- This member carries the two hinges of a top-hinged instrument door and passes their load to the chassis walls.
- Datum: the hinge axis and the instrument's middle.
- Walls: 2 mm steel, inner faces 298 mm either side of the middle.
- Roof: 2 mm steel sheet, underside 79 mm below the axis. The member lies against it.
- Hinge plates: 5 mm steel, 261 to 266 mm from the middle. Each has a tab that sits in a slot in the roof, 26 to 46 mm behind the axis, and must have the member right under it.
- Room: openings for the door gear end 8 mm behind the axis; screw heads under the roof begin 59 mm behind it.
- Load: 300 N down at each hinge. A 40 N push on the open door, 435 mm from the axis, is held by two gas springs at 38 mm: 40 x 435 / 38 / 2 = 230 N each. The rest allows for the door's weight.
- Indoors, 300 a year.

The load hangs ahead of the member, so it twists as well as bends. A closed tube suits both. I take 40 x 20 x 2 mm rectangular tube in S235, sawn to 596 mm to fit between the walls. It welds readily to 2 mm sheet and needs no other machining.

The tube lies flat, from 10 to 50 mm behind the hinge axis. That leaves 2 mm to the openings and 9 mm to the screw heads. With 3 mm corners its flat top is 34 mm wide, so it lies under the full 20 mm of each tab.

The hinges sit about 34 mm from the walls, so bending is low: 300 x 34 / 1,380 = 7 MPa. The axis is 30 mm ahead of the tube's centre, and the twist gives 300 x 30 / (2 x 38 x 18 x 2) = 3.3 MPa. Both are far below the 235 MPa at which the steel yields. Powder coating follows the welding.

The model, in FreeCAD:

```python
"""Cross beam. The origin is the tube's centre, 30 mm behind the hinge axis and 89 mm below it."""

import FreeCAD as App
import Part
from FreeCAD import Vector

T = 2
INNER = 298
BEAM = (40, 20)


def bar(w, h, r):
    """A bar along X, centred on the origin, with its long edges rounded."""
    box = Part.makeBox(2 * INNER, w, h, Vector(-INNER, -w / 2, -h / 2))
    return box.makeFillet(r, [e for e in box.Edges if e.BoundBox.XLength > INNER])


outer = bar(BEAM[0], BEAM[1], 3)
inner = bar(BEAM[0] - 2 * T, BEAM[1] - 2 * T, 3 - T)

result = outer.cut(inner)
Part.show(result)
```
